Needed: 600 a year, four to a press, to join a tubular post to the foot that it stands on. The post's bore is 35 × 75 mm with a 2.5 mm wall, and an M8 × 20 bolt with a 1.6 mm washer comes through its front or back wall 22 mm above the foot; the foot's top wall, also 2.5 mm, has a 10 mm hole centred 29.5 mm from the post's centre, through which an M8 × 12 screw and washer come up. A 100 N push on the crank, 1070 mm above the joint, tries to lift one edge of the post, which is 80 mm long on the foot.

Tipping about the post's edge gives 107 N·m over 40 + 29.5 = 69.5 mm, so one spigot must hold about 1.5 kN. An M8 screw carries that at roughly 42 MPa.

A block of mild steel bar, 30 × 16 × 40 mm, is sawn, drilled, tapped and zinc plated. Its 16 mm thickness puts its outer face against the post's wall when it is centred 29.5 mm out. The 30 mm width leaves 2.5 mm each side in the bore, clear of the corners and any weld seam.

The cross thread goes right through, 22 mm up, and the bolt fills 15.9 of its 16 mm. The thread in the base is 10 mm deep for 7.9 mm of screw. Its drill stops about 4 mm below the cross hole, so the two don't meet.

The part in OpenSCAD (millimetres):

```openscad
// Spigot.

$fn = 96;

LUG = [30, 16, 40];  // spigots on the foot, inside the upright
LUG_BOLT = 22;
PITCH = 1.25;  // M8
TAPPED = 10;

eps = 0.01;

// Blind threads, drilled three pitches deeper.
module tapped(d, pitch = PITCH, depth = TAPPED) {
    translate([0, 0, -eps]) {
        cylinder(d = d, h = depth + eps);
        cylinder(d = round(10 * (d - pitch)) / 10, h = depth + 3 * pitch + eps);
    }
}

module spigot() {
    difference() {
        translate([-LUG.x / 2, -LUG.y / 2, 0])
            cube(LUG);
        translate([0, 0, LUG_BOLT])
            rotate([90, 0, 0])
                cylinder(d = 8, h = LUG.y + 2 * eps, center = true);
        tapped(8);
    }
}

spigot();
```
